An electric actuator lifts the guard of a grinding machine; the guard closes by its own weight. This part links the two, and must never let the actuator press the guard down on a hand.
- Datum: the inner face of the guard's front wall, and the top of the actuator's slider.
- The guard is 1.5 mm stainless sheet. Its upper edge lies 70 mm below the slider's top.
- The actuator's track, 30 x 30 mm, stands upright with its axis 33.5 mm behind the wall. The slider round it is 50 x 50 mm.
- The actuator is fitted from behind, after the guard.
- At any height the guard can be lifted off the slider by hand, along the track.
- The actuator lifts with up to 150 N, over 280 mm.
- Coolant mist reaches the part.
- One per machine, 180 a year.

The link may only push upward, so it is a fork that lies loose on the slider. Nothing reaches under the slider: when that runs down, the guard follows by its weight alone, and a hand can lift it away.

The fork's notch is 34 mm wide and leaves 2 mm round the track on three sides. It is open at the back, so the actuator slides in from there. The two prongs are 13 mm wide and each rests on 8 mm of the slider.

The part is one strip of 3 mm sheet, 60 mm wide, laser-cut and bent once. Its leg hangs down 270 mm: 70 mm to the guard's edge and 200 mm along the wall, which spreads the lifting force over the thin sheet.

The prongs' roots are the weakest section. With 150 N at the track's axis, 17 mm away, they see 150 × 17 / (2 × 13 × 3² / 6) = 65 MPa.

Stainless 304 welds to the guard and needs no paint in the mist.

The part in OpenSCAD (millimetres):

```openscad
// Guard lug. From the guard's inner face. Its fork lies loose on the slider: the actuator lifts the guard, and nowhere in its stroke can push it down.

$fn = 96;

INOX = 1.5;  // stainless sheet
GUARD_Y = 25;
ACTUATOR_Y = 60;
TRACK_W = 30;
CLEVIS_T = 3;
FORK_W = 60;
FORK_H = 270;
FORK_REACH = 45;
FORK_PLAY = 2;

track = ACTUATOR_Y - GUARD_Y - INOX;
notch = TRACK_W + 2 * FORK_PLAY;
notch_r = 2;
eps = 0.01;

function arc(centre, r, from, to, steps = $fn / 4) =
    [for (i = [0 : steps])
        let (a = from + (to - from) * i / steps)
        centre + r * [cos(a), sin(a)]];

module oblong(size, radius) {
    offset(r = radius)
        square([size[0] - 2 * radius, size[1] - 2 * radius], center = true);
}

// Section of a bent sheet: an arm along x and a leg down from it, with both arcs of the bend about one centre.
module folded(reach, height, thickness) {
    bend = [2 * thickness, -thickness];
    polygon(concat(
        [[reach, 0]],
        arc(bend, thickness, 90, 180),
        [[thickness, -height], [0, -height]],
        arc(bend, 2 * thickness, 180, 90),
        [[reach, thickness]]
    ));
}

module lug() {
    difference() {
        rotate([90, 0, 90])
            linear_extrude(height = FORK_W, center = true)
                folded(FORK_REACH, FORK_H, CLEVIS_T);

        translate([0, track, -eps])
            linear_extrude(height = CLEVIS_T + 2 * eps)
                oblong([notch, notch], notch_r);
    }
}

lug();
```
